This is the middle of a servo motor's body. It holds the stator core, carries its heat out and joins two end shields. 5,000 a year.

Datum: the front end face and the motor axis.
- Shields: 155 mm square with 18 mm corner chamfers, their faces 126 mm apart. Each has a 148 js7 spigot, 6 mm long, with an O-ring; four M6 screws on a 170 mm circle at the corners, up to 12.4 mm deep; and a 3 mm dowel at radius 78, in line with one screw, 5 mm deep.
- Core: 140.22 +0.115/0, 76.5 mm long, starting at 18 mm. It enters from the rear and reacts 42 Nm, with the core at 117 °C and the housing at 110 °C. A 4 mm pin clocks it at 56 mm, on top.
- Terminal hood on top, centred at 78 mm: M4 screws on a 73 mm square. Three leads come up at 98 mm.
- An M4 earth screw under the hood, 28 mm off centre at 66 mm.

Oil and coolant spray outside.

The section is constant and the volume is 5,000, so I extrude it in 6063-T6, saw it and bore it. Eight voids in the corners leave about 5 mm of wall outside them and save some 0.4 kg.

The core's seat is 140 H7. At 160 °C it opens by 0.45 mm, enough to pass the largest core, which is 0.335 mm over. Hot in service, at least 0.048 mm of grip remains, so the core needs no key. A 138 mm step at 18 mm stops it.

Both ends have 148 H7 registers, 7 mm deep for the 6 mm spigots. They are finished after shrinking, because the shrink opens them.

The top wall has a 32 x 22 mm window for the leads, centred at 93 mm. The M4 holes are blind and 10 mm deep, so they stay clear of the bore. A pocket 0.3 mm deep gives the earth lug bare metal. The M6 threads are 16 mm deep.

The part in CadQuery (millimetres):

```python
"""Housing. z = 0 on its front end face; z runs rearward along the motor's axis, and y is up.
A name that ends in _AT is a depth behind the motor's flange face, which lies FRONT_L ahead of that end face."""

import math
import cadquery as cq

SIDE, CORNER = 155, 18
HALF = SIDE / 2
FRONT_L = 60
HOUSING_L = 126
PITCH = {2.5: 0.45, 4: 0.7, 5: 0.8, 6: 1, 12: 1.75}
TIE_PCD = 170
TIE_SCREW = 6
TIE_THREAD = 16
TIE_DRILL = 20
REGISTER_D, REGISTER_L = 148, 7  # H7, finished from the stator's bore once the housing is shrunk on
DOWEL_D = 3
DOWEL_IN = 5
DOWEL_R = 78
DOWEL_ANGLE = 225
DOWEL_GRIP = 0.02
SEAM = 0.5  # chamfer round both ends
STOP_D = 138
VOID = [(42, 64.5), (42, 72.5), (57.5, 72.5), (60, 70), (49.5, 59.5)]  # two in each corner
VOID_R = 2
WINDOW_W, WINDOW_L, WINDOW_R, WINDOW_AT = 32, 22, 7, 153  # for the phase leads
EARTH_X = 28
EARTH_AT = 126
EARTH_PAD_W, EARTH_PAD_RUN, EARTH_PAD_DEEP = 12.7, 10, 0.3  # milled under the lug, and kept free of paint
TOP_SCREW, TOP_THREAD, TOP_DRILL = 4, 8.5, 10
HOOD_AT = 138
HOOD_SCREWS = 73
CORE_AT = 78
STATOR_D = 140
PIN_D = 4
PIN_L = 10
PIN_AT = 116


def polar(radius, degrees):
    return radius * math.cos(math.radians(degrees)), radius * math.sin(math.radians(degrees))


def tapped_holes(plane, points, size, thread, drill):
    """Blind tapped holes that run from the plane along its normal."""
    threads = cq.Workplane(plane).pushPoints(points).circle(size / 2).extrude(thread)
    drills = cq.Workplane(plane).pushPoints(points).circle((size - PITCH[size]) / 2).extrude(drill)
    return threads.union(drills)


def void_outlines():
    """The eight voids of the extrusion."""
    pair = [VOID, [(y, x) for x, y in reversed(VOID)]]
    return [[(sx * x, sy * y) for x, y in void] for void in pair for sx in (1, -1) for sy in (1, -1)]


STATOR_STOP = CORE_AT - FRONT_L
FRONT_BORE_PATH = [(REGISTER_D / 2 + 0.5, 0), (REGISTER_D / 2, 1), (REGISTER_D / 2, REGISTER_L), (STOP_D / 2, REGISTER_L), (STOP_D / 2, STATOR_STOP)]
REAR_BORE_PATH = [(REGISTER_D / 2 + 0.5, HOUSING_L), (REGISTER_D / 2, HOUSING_L - 1), (REGISTER_D / 2, HOUSING_L - REGISTER_L), (STATOR_D / 2 + 0.5, HOUSING_L - REGISTER_L),
                  (STATOR_D / 2, HOUSING_L - REGISTER_L - 1), (STATOR_D / 2, STATOR_STOP)]
TOP_HOLES = [*[(sx * HOOD_SCREWS / 2, HOOD_AT - FRONT_L + sz * HOOD_SCREWS / 2) for sx, sz in ((1, 1), (1, -1), (-1, -1), (-1, 1))], (-EARTH_X, EARTH_AT - FRONT_L)]

# Each of these planes looks into the body
FRONT = cq.Plane.named("XY")
REAR = cq.Plane((0, 0, HOUSING_L), (1, 0, 0), (0, 0, -1))
TOP = cq.Plane.named("XZ", origin=(0, HALF, 0))

housing = (
    cq.Workplane("XY")
    .box(SIDE, SIDE, HOUSING_L, centered=(True, True, False))
    .edges("|Z").chamfer(CORNER)
    .faces("<Z or >Z").edges().chamfer(SEAM)
)

for void in void_outlines():
    housing = housing.cut(cq.Workplane("XY").polyline(void).close().extrude(HOUSING_L).edges("|Z").fillet(VOID_R))

bore = (
    cq.Workplane("XZ")
    .polyline([(0, 0), *FRONT_BORE_PATH, *reversed(REAR_BORE_PATH), (0, HOUSING_L)])
    .close()
    .revolve(360, (0, 0), (0, 1))
)
housing = housing.cut(bore)

tie_points = [polar(TIE_PCD / 2, angle) for angle in (45, 135, 225, 315)]
for end in (FRONT, REAR):
    housing = housing.cut(tapped_holes(end, tie_points, TIE_SCREW, TIE_THREAD, TIE_DRILL))

for z in (0, HOUSING_L):
    dowel = (
        cq.Workplane("XY", origin=(0, 0, z))
        .moveTo(*polar(DOWEL_R, DOWEL_ANGLE))
        .circle((DOWEL_D - DOWEL_GRIP) / 2)
        .extrude(DOWEL_IN + 1, both=True)
    )
    housing = housing.cut(dowel)

window = (
    cq.Workplane(TOP)
    .center(0, WINDOW_AT - FRONT_L)
    .rect(WINDOW_W, WINDOW_L)
    .extrude(HALF / 2)
    .edges("|Y").fillet(WINDOW_R)
)
earth_pad = (
    cq.Workplane(TOP)
    .center(EARTH_PAD_RUN / 2 - EARTH_X, EARTH_AT - FRONT_L)
    .slot2D(EARTH_PAD_RUN + EARTH_PAD_W, EARTH_PAD_W)
    .extrude(EARTH_PAD_DEEP)
)
pin_hole = (
    cq.Workplane(TOP)
    .center(0, PIN_AT - FRONT_L)
    .circle((PIN_D - DOWEL_GRIP) / 2)
    .extrude(PIN_L)
)
housing = (
    housing.cut(window)
    .cut(tapped_holes(TOP, TOP_HOLES, TOP_SCREW, TOP_THREAD, TOP_DRILL))
    .cut(earth_pad)
    .cut(pin_hole)
)

result = housing
```
